In a pad printer, a column at the rear holds the print head and a shuttle at the front holds the part. Both stand on a steel deck, 830 mm wide and 10 mm thick, which printing tries to bend. Design the stiffener that goes under the deck, one each side of the machine's midline.

- It runs fore and aft between two 40 mm square cross tubes that lie flush under the deck, 620 mm apart face to face.
- Its centre line is 145 mm from the midline. Screws for the column are driven from below, 104 mm from the midline, with 16 mm heads; keep them reachable.
- Measured from the front tube's rear face, the part is pressed down at 82 mm and the column's first screws pull up at 474 mm. Each stiffener takes 500 N.
- Cables cross 110 mm below the deck.
- Needed: 120 a year.

Stiffness decides this part. The deck alone would bend about 1.4 mm under the full 1,000 N over the 392 mm between shuttle and column.

I use S235 rectangular tube, 40 mm wide, 100 mm high and 2.5 mm thick, sawn to 620 mm to fit between the cross tubes. Its second moment of area, with the corners rounded, is 804,000 mm⁴, so 500 N bends it 500 x 392³ / (3 x 210,000 x 804,000) = 0.06 mm. A 40 mm square tube of the same wall would bend about 0.57 mm.

The height stops 10 mm above the cables. The 40 mm width puts the inner side 125 mm from the midline, 13 mm clear of the screw heads. The flat top lies along the deck, so the two can be welded and act together. No holes are needed.

The model, in build123d:

```python
"""Keel."""

from build123d import *

class Space:
    """The box that a piece fills in the machine, as three spans. The piece's own origin is its middle."""

    def __init__(self, xs, ys, zs):
        self.xs, self.ys, self.zs = sorted(xs), sorted(ys), sorted(zs)
        (self.left, self.right), (self.front, self.back), (self.bottom, self.top) = spans = self.xs, self.ys, self.zs
        self.x, self.y, self.z = ((a + b) / 2 for a, b in spans)
        self.size = self.width, self.depth, self.height = tuple(b - a for a, b in spans)
        self.at = Vector(self.x, self.y, self.z)
        self.place = Location(self.at)


def span(width, middle=0):
    return middle - width / 2, middle + width / 2


def run(start, length):
    return start, start + length


WIDTH = 830
DECK_Z = 1120
DEPTH = 700
TUBE = 40
TUBE_WALL = 2.5
TUBE_R = 4
DECK = Space(span(WIDTH), (0, DEPTH), run(DECK_Z, -10))
INNER_YS = span(DEPTH - 2 * TUBE, DECK.y)
KEEL = Space(span(TUBE, 145), INNER_YS, run(DECK.bottom, -100))  # two close the frame from column to shuttle against the print force


def tube_section(plane, width, height, wall=TUBE_WALL, radius=TUBE_R):
    with BuildSketch(plane) as section:
        RectangleRounded(width, height, radius)
        RectangleRounded(width - 2 * wall, height - 2 * wall, radius - wall, mode=Mode.SUBTRACT)
    return section.sketch


with BuildPart() as tube:
    extrude(tube_section(Plane.XZ, KEEL.width, KEEL.height), KEEL.depth / 2, both=True)

result = tube.part
```
